Two camera pods on a patrol robot's head need a rainproof front that holds a window; one design must serve both. The pod's front face is zero and its axis the centre. The pod is 104 mm round with flats 90 mm apart, and has four M3 threads at ±33, ±26. The windows are 52 mm across: glass 4 mm thick on one pod, germanium 2 mm on the other, each needing a 42 mm view. A cover plate 95 mm round, 80 mm across flats and 1.9 mm thick is glued over the front. The glass must end flush with it for a wiper. The wiper's motor sits behind at 15, −35, with a 4 mm nose and two M1.6 screws 9 mm apart; its 3 mm stop pin is pressed in at −5.2, −31.7. Supply 300 a year.

At 300 a year a casting tool would not pay, so the bezel is milled from 10 mm 6061 plate in two set-ups. Its outline follows the pod, with a 1.5 mm chamfer in front.

The depths come from the flush glass. A recess 2 mm deep takes the cover plate. A 54 mm seat goes 2.1 mm deeper, so 4 mm glass ends level with the plate. The thinner germanium lies just behind the plate, whose rim covers its edge. A 42 mm hole gives the view and leaves a ledge 5 mm wide under each window.

Four countersunk M3 holes lie under the cover plate, which hides and seals them. The wiper's holes are a 4.1 mm pilot, two counterbored 1.8 mm holes and a reamed hole for the pin. They are cut in every bezel; on the thermal pod the plate simply covers them.

The model, in OpenSCAD:

```openscad
// Pod bezel.

$fn = 192;

CLEAR = [[1.6, 1.8], [3, 3.4]];
PRESS = 0.02;  // a hole for a pressed pin is reamed so much under
SKIN = 1.9;
POD_D = 104;
POD_W = 90;
BEZEL = 10;
POD_PORTS = [66, 52];
FACE_D = 95;
FACE_W = 80;
FACE_DEEP = 2;
PANE_D = 52;
APERTURE = 42;
WIPER_Y = 15;
WIPER_Z = -35;
WIPER_PARK = 158;
WIPER_PILOT = 4.1;
WIPER_COUNTERBORE = 3.3;
POD_CHAMFER = 1.5;
PANE_SEAT = 4 - SKIN;

floor = BEZEL - FACE_DEEP;
eps = 0.01;

// The four corners of a rectangle.
module grid(dx, dy) {
    for (a = [1, -1], b = [1, -1])
        translate([a * dx / 2, b * dy / 2, 0]) children();
}

// Two places, opposite each other.
module pair(dx, dy = 0) {
    for (s = [1, -1])
        translate([s * dx / 2, s * dy / 2, 0]) children();
}

// A hole that goes down from the origin.
module drill(d, depth) {
    translate([0, 0, -depth]) cylinder(d = d, h = depth + eps);
}

// A hole for an ISO 10642 screw.
module countersink(d, depth) {
    drill(lookup(d, CLEAR), depth);
    translate([0, 0, -1.12 * d])
        cylinder(r1 = 0, r2 = 1.12 * d + eps, h = 1.12 * d + eps);
}

module wiper() {
    translate([WIPER_Y, WIPER_Z, 0]) children();
}

// the arm parks here and the encoder counts from it
module wiper_stop() {
    wiper() rotate([0, 0, WIPER_PARK]) translate([20, 4.5, 0]) children();
}

// A round section with two upright flats.
module pod_outline(d, width) {
    offset(r = 8) offset(delta = -8)
        intersection() {
            circle(d = d);
            square([width, d], center = true);
        }
}

difference() {
    hull() {
        linear_extrude(BEZEL - POD_CHAMFER) pod_outline(POD_D, POD_W);
        linear_extrude(BEZEL) offset(delta = -POD_CHAMFER) pod_outline(POD_D, POD_W);
    }
    translate([0, 0, floor])
        linear_extrude(FACE_DEEP + eps) pod_outline(FACE_D + 0.6, FACE_W + 0.6);
    translate([0, 0, floor]) {
        drill(PANE_D + 2, PANE_SEAT);
        drill(APERTURE, floor + eps);
        grid(POD_PORTS[0], POD_PORTS[1]) countersink(3, floor + eps);
        wiper() drill(WIPER_PILOT, floor + eps);
        wiper_stop() drill(3 - PRESS, floor + eps);
        wiper() pair(9) {
            drill(lookup(1.6, CLEAR), floor + eps);
            drill(WIPER_COUNTERBORE, 2);
        }
    }
}
```
